One rotor drive of a hand-folded quadcopter hangs in this arm, which swings 132° anticlockwise to fold. Datum is the rotor's axis at the arm's underside, x outward. The hinge is at x −73.6, y +4.35 mm: 4.4 mm posts from below and above meet 6.0 mm up, in a body slot open from 3.4 to 11.6 mm, where ribs round the upper post come down to 11.46 mm. Above 8.8 mm, a sprung tooth of 0.6 mm radius on the body bears on the arm's root, 4.2 mm from the hinge, at 221.5° from x when open, and must hold it at both ends. Open, the neck rests on a stop reaching 16 mm from the hinge. Folded, the cover rests on the body's side. A 7 × 20 mm motor lies along x, 5.25 mm up, its front at x −8.3; its two 0.8 mm leads run through the neck and leave beside the hinge. A 3.0 × 2.5 mm bush sits 9.1 mm up, over a gear of 6.65 mm radius. A cover closes the underside, its rim 4.3 mm up in the pod. Four 1.4 mm thread-forming screws hold it: two at x −34 and −50.5, and two at y ±8.8 in 3.6 mm sleeves that end 6.5 mm up. The rotor end takes 10 N. Volume: 200,000 a year.

A 10 N push at the rotor puts 10 × 73.6 = 736 N mm on the hinge and 736/16 = 46 N on the outer end of the stop, so the neck decides the strength. It is 7.8 mm high, which leaves 0.2 mm above and below in the slot; the hinge's hub has 0.06 mm at each end. Inside, 1.7 mm ribs tie the hinge's hub to the face that meets the stop. I estimate that the neck gives at about 15 N, to be tested.

The rest is a light ABS shell with 0.95 mm walls, injection moulded and open below, so one core forms the inside and the drive drops in.

The root's top is a cam. A notch with a 48° flank at each end of the swing turns the tooth's push into a pull against the stop, and a relief between them lets the arm swing lightly.

Saddles seat the motor under eight vents. A tower in the round pod holds the bush, which crushes six small flats as it is pressed in.

The part in build123d (millimetres):

```python
"""Front right arm."""

from collections import namedtuple
from functools import cache
from math import acos, atan2, cos, degrees, hypot, radians, sin, tan
from build123d import *

SIDES = (1, -1)  # the arm's +y and -y sides
WALL = 1.1  # the cover's floor
THIN = 0.95  # the arm's walls
RIB = 1.2
DRAFT = 1.0
PIN_DRAFT = 0.7  # ribs, bosses and bores
PLAY = 0.2  # between mouldings that move past each other
FILM = 0.03  # between faces that are pushed together and slide on each other
LEAD_IN = 0.35
BLEND = 0.35  # on outside edges
PILOT_D = 1.1
BOSS_D = 3.2
# hinge, floor and heading place the arm in the body's axes, where right is +x and the aircraft's nose points to -y
Arm = namedtuple("Arm", "hinge floor heading hand reach offset step top keel lift lean skew spokes fold brace window")
FRONT = Arm(hinge=(20.9, -25.0), floor=30.8, heading=-41.5, hand=1, reach=73.6, offset=4.35,
            step=54.5, top=9.9, keel=0.6, lift=0, lean=-7, skew=0, spokes=-49, fold=132, brace=12.0, window=8.6)
BEAM_HALF, BEAM_BASE, BEAM_RISE = 4.6, -1.5, 4.2  # its half width at that level; the top rises toward the body by the angle
NECK_Z = (3.6, 11.4)
STEP_RUN = (1.4, 2.8)  # where the lower step starts and the upper one ends, behind the step
BARREL_R, HUB_D, POST_D, POST_JOINT = 5.0, 6.5, 4.4, 6.0
POST_PLAY, HUB_PLAY = 0.1, 0.06  # across, and at each end
NECK_WALL = 1.7  # the neck's ribs and roof, and its outer wall at the step
LEAD_NOTCH = (1.2, 7.0)  # the leads pass the neck's bulkhead beyond this y and under this z
NECK_HOLE, NECK_HOLE_D = (4.9, 1.6), 2.2  # in the neck's top, from the hinge
CAM_Z, TOOTH_R, FLANK_ANGLE = 8.8, 0.6, 48
TOOTH_SEAT = 4.2
CAM_FLOOR = 3.8
NOTCH_END, LOBE_END, RELIEF_START = 20, 17, 36  # degrees from the seat
POD_R, POD_Z, CAGE_R, CAGE_Z, DISH_Z = 8.75, 10.8, 7.5, 13.5, 12.5
POD_NOSE, POD_NOSE_CORNER, POD_NOSE_Z = 10.9, (9.9, 4.6), 5.3
CAGE_HOLES, CAGE_HOLE = 5, [(2.9, 0), (6.1, -2.3), (6.1, 2.3)]
EAR_Y, SLEEVE_D, SLEEVE_Z, EAR_D = 8.8, 3.6, 6.5, 3.0
VENT_X, VENT_Y, VENT_PITCH, VENT_SIZE, VENT_COUNT = -10.9, 1.95, 3.9, (2.5, 1.5), 4
COVER_WELL_Z = 1.3
COVER_SCREW_X = -34
RIM_Z = POD_NOSE_Z - THIN - FILM
LEDGE_ANGLE = 135
MOTOR_D = 7
MOTOR_L = 20
MOTOR_PAD, PAD_SQUEEZE = (14, 4, 1.0, 0.8), 0.35  # foam that takes up the motor's rattle: long, wide, thick, corner
MOTOR_X, MOTOR_Z = -8.3, WALL + MOTOR_PAD[2] - PAD_SQUEEZE + MOTOR_D / 2
CROWN_R_OUT = 6.65
SHAFT_D = 1.5
BUSH_D, BUSH_L, BUSH_Z, TOWER_D, CRUSH = 3.0, 2.5, (2.2, 9.1), 5.0, 0.07
STEM_D = 3.8
STEM_Z = 13.6


def slope(angle):
    return tan(radians(angle))


def polar(r, angle, about=(0, 0)):
    return about[0] + r * cos(radians(angle)), about[1] + r * sin(radians(angle))


def rectangle(x0, x1, y0, y1):
    return [(x0, y0), (x1, y0), (x1, y1), (x0, y1)]


def outline(points):
    """A closed wire. A point of four numbers is reached by an arc through the last two."""
    return Wire([Edge.make_three_point_arc(a[:2], b[2:], b[:2]) if len(b) == 4 else Edge.make_line(a[:2], b)
                 for a, b in zip(points, points[1:] + points[:1])])


def inset(wire, by):
    return wire.offset_2d(-by, kind=Kind.INTERSECTION) if by else wire


def prism(points, z0, z1, draft=0.0, less=0.0, on=Plane.XY):
    """The outline, less a margin, drawn from z0 to z1; it narrows on the way by the draft."""
    wire = points if isinstance(points, Wire) else outline(list(points))
    start = Pos(0, 0, z0) * inset(wire, less)
    if not draft:
        return on.location * Solid.extrude(Face(start), (0, 0, z1 - z0))
    return on.location * Solid.make_loft([start, Pos(0, 0, z1) * inset(wire, less + abs(z1 - z0) * slope(draft))], ruled=True)


def block(x0, x1, y0, y1, z0, z1, draft=0.0):
    return prism(rectangle(*sorted((x0, x1)), *sorted((y0, y1))), z0, z1, draft)


def peg(at, d, z0, z1, draft=0.0):
    """An upright round of diameter d at z0."""
    plane = Plane((*at, z0), z_dir=(0, 0, 1 if z1 > z0 else -1))
    return Solid.make_cone(d / 2, d / 2 - abs(z1 - z0) * slope(draft), abs(z1 - z0),
                           plane) if draft else Solid.make_cylinder(d / 2, abs(z1 - z0), plane)


def post(at, d, z0, z1, draft=PIN_DRAFT, lead=LEAD_IN):
    """An upright round from z0, of diameter d at its chamfered end z1."""
    r, way = d / 2, 1 if z1 > z0 else -1
    return Pos(*at) * turned([(0, z0), (r + abs(z1 - z0) * slope(draft), z0), (r + lead * slope(draft), z1 - way * lead), (r - lead, z1), (0, z1)])


def mouth(at, d, z, way, lead=LEAD_IN):
    """The lead-in of a bore of diameter d that starts at z and runs up (1) or down (-1)."""
    return Solid.make_cone(d / 2 + lead, d / 2 - lead / 2, 1.5 * lead, Plane((*at, z), z_dir=(0, 0, way)))


def pilot(at, z0, z1):
    """A cored hole for a thread-forming screw, from its mouth to its floor."""
    return peg(at, PILOT_D + 0.08, z0, z1, PIN_DRAFT)


def rod(d, x0, x1, y=0.0, z=0.0):
    return Solid.make_cylinder(d / 2, abs(x1 - x0), Plane((min(x0, x1), y, z), z_dir=(1, 0, 0)))


def turned(points):
    """A profile of (r, z) revolved about z."""
    return Solid.revolve(Face(Plane.XZ.location * outline(points)), 360, Axis.Z)


ALONG_Y = Plane((0, 0, 0), x_dir=(1, 0, 0), z_dir=(0, -1, 0))  # outlines in (x, z); its z runs toward -y


def pivot(arm):
    return -arm.reach, arm.offset


def neck_face(arm):
    """The neck's straight face, from the beam to where it touches the barrel. It meets the body's stop when the arm is open."""
    start = (-arm.step - STEP_RUN[1], -BEAM_HALF)
    dx, dy = start[0] + arm.reach, start[1] - arm.offset
    return start, polar(BARREL_R, degrees(atan2(dy, dx) - acos(BARREL_R / hypot(dx, dy))) - 3, pivot(arm))


def arm_plan(arm):
    start, touch = neck_face(arm)
    flare, end = polar(BARREL_R, 62, pivot(arm)), (-arm.step - 4.5, BEAM_HALF)
    return [(0, -BEAM_HALF), (0, BEAM_HALF), end, (*flare, (flare[0] + end[0]) / 2, (flare[1] + end[1]) / 2 - 0.45),
            (*touch, *polar(BARREL_R, 160, pivot(arm))), start]


def beam_top(arm, less=0.0):
    return Plane((0, 0, arm.top - less), z_dir=(slope(BEAM_RISE), -slope(arm.lean), 1))


def underside(arm, lift=0.0):
    """The arm's lower edge in (x, z), from the pod's nose to the barrel."""
    return [(20, lift), (-POD_R - 2, lift), (-arm.step - STEP_RUN[0] + lift * 0.65, lift - arm.keel),
            (-arm.step - STEP_RUN[1] - 0.3 + lift * 0.65, NECK_Z[0] + lift), (-arm.reach - 20, NECK_Z[0] + lift)]


def upper_step(arm, less=0.0):
    """What lies over the neck, up to the step; with less, a wall so thick as well."""
    neck = NECK_Z[1] - less
    side = [(-40, neck), (-STEP_RUN[1], neck), (STEP_RUN[1], neck + 6.4), (-40, neck + 6.4)]
    return Pos(-arm.step, BEAM_HALF) * Rot(0, 0, -arm.skew) * Pos(less * 0.4, 0) * prism(side, -30, 30, on=ALONG_Y)


def beam(arm, less=0.0):
    """Beam, neck and barrel as one solid; with less, the room inside them, open below."""
    bottom = [(20, -2), (-arm.reach - 20, -2)] if less else underside(arm)
    solid = prism(arm_plan(arm), BEAM_BASE, 17, DRAFT, less) & prism([*bottom, (-arm.reach - 20, 18), (20, 18)], -15, 15, on=ALONG_Y)
    solid = (solid - upper_step(arm, less)).split(beam_top(arm, less), Keep.BOTTOM).solid()
    return solid if less else solid.fillet(BLEND, solid.edges().filter_by(lambda e: e.length > 30 and e.center().Z > arm.top))


def pod_nose_plan():
    x, y = POD_NOSE_CORNER
    return [(0, -POD_R + 0.9), (3.4, -POD_R + 0.75), (x, -y), (x, y, POD_NOSE, 0), (3.4, POD_R - 0.75), (0, POD_R - 0.9)]


def pod(arm, less=0.0):
    """The round pod with its cage and blunt nose; with less, the room inside."""
    top, cage, dish = POD_Z + arm.lift, CAGE_Z + arm.lift, DISH_Z + arm.lift
    waist = POD_R - top * slope(DRAFT)
    if less:
        drum = turned([(0, -0.5), (POD_R - less, -0.5), (waist - less * 1.1, top), (waist - less * 1.1 - 0.5, dish - less), (0, dish - less + 0.3)])
    else:
        drum = turned([(0, 0), (POD_R, 0), (waist, top), (waist - 0.15, top), (waist - 0.2, top + 1), (CAGE_R, cage),
                       (CAGE_R - 1, cage), (CAGE_R - 1.15, dish), (TOWER_D / 2, dish + 0.4), (0, dish + 0.4)])
    nose = prism(pod_nose_plan(), -0.5 if less else 0, POD_NOSE_Z - less, DRAFT, less)
    return [drum, nose if less >= THIN / 2 else nose.fillet(BLEND, nose.edges().group_by(Axis.Z)[-1].filter_by(lambda e: e.center().X > 4))]


def motor_bay():
    """The beam's room, up to the motor's front face."""
    return block(-100, MOTOR_X + 0.16, -20, 20, -2, 30, PIN_DRAFT)


def tooth_angle(arm):
    """Where the detent's tooth stands on the open arm's barrel: straight toward the body's middle."""
    return (180 - arm.heading) * arm.hand % 360


def arm_windows(arm):
    """What is cut from the arm's lower edge: the notches for the cover's sleeves and the leads' way out of the barrel."""
    r, end = BARREL_R + 1.5, tooth_angle(arm) + NOTCH_END
    window = [(0, 0), (arm.window + 0.5, -0.4), (arm.window - 1, r), (0, r), (*polar(r, end), *polar(r, 170))]
    return [*[peg((0, s * EAR_Y), SLEEVE_D + 0.4, -1, SLEEVE_Z, PIN_DRAFT) for s in SIDES], Pos(*pivot(arm)) * prism(window, 2, CAM_Z)]


def cam_cuts(arm):
    """A notch at each end of the swing, and the relief between their two lobes."""
    seat, way, out = tooth_angle(arm), polar(1, FLANK_ANGLE), BARREL_R + 1
    x, y = TOOTH_SEAT + TOOTH_R * (1 - way[0]), TOOTH_R * way[1]  # the seated tooth touches the flank here
    flank = [(r, y + (r - x) / slope(FLANK_ANGLE)) for r in (out, CAM_FLOOR)]
    notch = prism([*flank, polar(CAM_FLOOR, -NOTCH_END / 2), polar(BARREL_R - 0.3, 1 - NOTCH_END), polar(out, 1 - NOTCH_END)], CAM_Z, NECK_Z[1])
    first, last, middle, rim = seat - arm.fold, seat, seat - arm.fold / 2, BARREL_R - 0.15
    relief = [polar(out, first + LOBE_END), polar(rim, first + LOBE_END), polar(TOOTH_SEAT, first + RELIEF_START),
              (*polar(TOOTH_SEAT, last - RELIEF_START), *polar(TOOTH_SEAT, middle)), polar(rim, last - LOBE_END),
              polar(out, last - LOBE_END), polar(2 * out, middle)]
    cuts = [Rot(0, 0, first) * notch, Rot(0, 0, last) * notch.mirror(Plane.XZ), prism(relief, CAM_Z, NECK_Z[1])]
    return [Pos(*pivot(arm)) * cut for cut in cuts]


def cover_screws(arm):
    return [(-arm.step + 4, 0), (COVER_SCREW_X, 0)]


SADDLES = [VENT_X - VENT_PITCH * k for k in (0.5, VENT_COUNT - 0.4)]


def bush_seat(z0, z1):
    """A bore with six flats, which the bush crushes, from its mouth to its shoulder."""
    flats = [polar((BUSH_D - CRUSH) / 2 / cos(radians(30)), a) for a in range(0, 360, 60)]
    return (peg((0, 0), BUSH_D + PLAY, z0, z1) & prism(flats, z0, z1)) + mouth((0, 0), BUSH_D - CRUSH, z0, 1 if z1 > z0 else -1, 0.25)


def neck_ribs(arm):
    """They close the neck into cells, and tie the hub to the barrel and to the face that meets the open stop."""
    x, low, top, hinge = -arm.step - STEP_RUN[1], NECK_Z[0] + WALL + PLAY, NECK_Z[1] + 3, Pos(*pivot(arm))
    run, fall, half = x - RIB / 2 + arm.reach, arm.offset + 0.2, NECK_WALL / 2 + 0.08
    spine = hinge * Rot(0, 0, -degrees(atan2(fall, run)))
    notch = block(x - 2, x + 1, LEAD_NOTCH[0], BEAM_HALF, 0, LEAD_NOTCH[1], PIN_DRAFT)
    return [block(x - RIB, x, -BEAM_HALF, BEAM_HALF, top, low, PIN_DRAFT) - notch,
            spine * block(0, hypot(run, fall), -half, half, top, low, PIN_DRAFT),
            *[spine * block(at - half, at + half, -BARREL_R - 1, 0, top, low, PIN_DRAFT) for at in (0, arm.brace)]]


def neck_pads(arm):
    """They thicken the neck's roof and its step, and the outer wall where the beam's moment enters the neck."""
    x = -arm.step - STEP_RUN[1]
    y = BEAM_HALF - NECK_WALL - 0.3
    plan = [(x - 7, BEAM_HALF + 2), (x - 2, y), (x + 2, y), (x + 6, BEAM_HALF), (x + 6, BEAM_HALF + 2)]
    return [upper_step(arm, NECK_WALL), prism(plan, 17, LEAD_NOTCH[1], PIN_DRAFT)]


def stem_well():
    return peg((0, 0), STEM_D + 2 * PLAY, STEM_Z + 2, STEM_Z - 0.5)


@cache
def arm_body(arm):
    can = rod(MOTOR_D, MOTOR_X - MOTOR_L - 1, MOTOR_X, z=MOTOR_Z)
    with BuildPart() as part:
        add([beam(arm), *pod(arm)])
        add([beam(arm, THIN) & motor_bay(), *pod(arm, THIN)], mode=Mode.SUBTRACT)
        add(block(MOTOR_X - 1, -5, -2.3, 2.3, -1, MOTOR_Z + 2.3, PIN_DRAFT), mode=Mode.SUBTRACT)  # way for the pinion
        add(arm_windows(arm), mode=Mode.SUBTRACT)
        # screw ears beside the pod
        add([peg((0, s * EAR_Y), EAR_D + 0.1, SLEEVE_Z, POD_Z + arm.lift - 0.1, PIN_DRAFT) for s in SIDES])
        add([pilot((0, s * EAR_Y), SLEEVE_Z, POD_Z + arm.lift - 0.9) for s in SIDES], mode=Mode.SUBTRACT)
        # motor saddles, the stop behind the motor and the cover's bosses
        inside = beam(arm, THIN / 2)
        add([(block(x - 0.5, x + 0.5, -5, 5, 14, MOTOR_Z + 1.5, PIN_DRAFT) & inside) - can for x in SADDLES])
        add(block(MOTOR_X - MOTOR_L - 1.1, MOTOR_X - MOTOR_L, -5, 5, 14, MOTOR_Z + 1.6, PIN_DRAFT) & inside)
        add([peg(at, BOSS_D + 0.1, 16, COVER_WELL_Z + THIN, PIN_DRAFT) & inside for at in cover_screws(arm)])
        add([pilot(at, COVER_WELL_Z + THIN, arm.top) for at in cover_screws(arm)], mode=Mode.SUBTRACT)
        # the neck's ribs, the hinge's hub and the detent's cam
        add([rib & inside for rib in (*neck_ribs(arm), *neck_pads(arm))])
        hinge, end = pivot(arm), NECK_Z[0] - PLAY + HUB_PLAY
        add([post(hinge, HUB_D, NECK_Z[1] - 0.5, end, lead=0.2), peg(hinge, 2 * BARREL_R - THIN - 0.2, NECK_Z[1] - 0.3, CAM_Z)])
        for z, way in ((NECK_Z[1], -1), (end, 1)):
            bore = POST_D + POST_PLAY + 2 * abs(z - POST_JOINT) * slope(PIN_DRAFT)
            add([peg(hinge, bore, z, POST_JOINT, PIN_DRAFT), mouth(hinge, bore, z, way, 0.3)], mode=Mode.SUBTRACT)
        add([*cam_cuts(arm), peg((hinge[0] + NECK_HOLE[0], hinge[1] + NECK_HOLE[1]), NECK_HOLE_D, CAM_Z, NECK_Z[1])], mode=Mode.SUBTRACT)
        # ledges over the cover's rim
        ledge = block(CROWN_R_OUT + 0.35, POD_R, -0.6, 0.6, CAGE_Z + arm.lift, RIM_Z + FILM, PIN_DRAFT) & pod(arm, THIN / 2)[0]
        add([Rot(0, 0, s * LEDGE_ANGLE) * ledge for s in SIDES])
        # tower for the bush; this arm's cage isn't raised, so it is 5 mm wide and the well for the rotor's stem cuts nothing
        add(peg((0, 0), TOWER_D + (1 if arm.lift else 0), DISH_Z + arm.lift, BUSH_Z[1], PIN_DRAFT))
        add([bush_seat(BUSH_Z[1], BUSH_Z[1] + BUSH_L), peg((0, 0), SHAFT_D + 0.9, BUSH_Z[1], CAGE_Z + arm.lift, PIN_DRAFT), stem_well()],
            mode=Mode.SUBTRACT)
        # openings of the cage
        with BuildSketch() as opening:
            Polygon(*CAGE_HOLE, align=None)
            fillet(opening.vertices(), 0.7)
        holes = extrude(opening.sketch, amount=3, mode=Mode.PRIVATE)
        add([Rot(0, 0, arm.spokes + k * 360 / CAGE_HOLES) * Pos(-0.35, 0, DISH_Z + arm.lift - 2) * holes for k in range(CAGE_HOLES)],
            mode=Mode.SUBTRACT)
        # vents over the motor
        with BuildSketch(Plane.XY.offset(arm.top - 1)):
            with Locations(*[(VENT_X - k * VENT_PITCH, s * VENT_Y) for k in range(VENT_COUNT) for s in SIDES]):
                SlotOverall(*VENT_SIZE)
        extrude(amount=5, mode=Mode.SUBTRACT)
    return part.part


result = arm_body(FRONT)
```
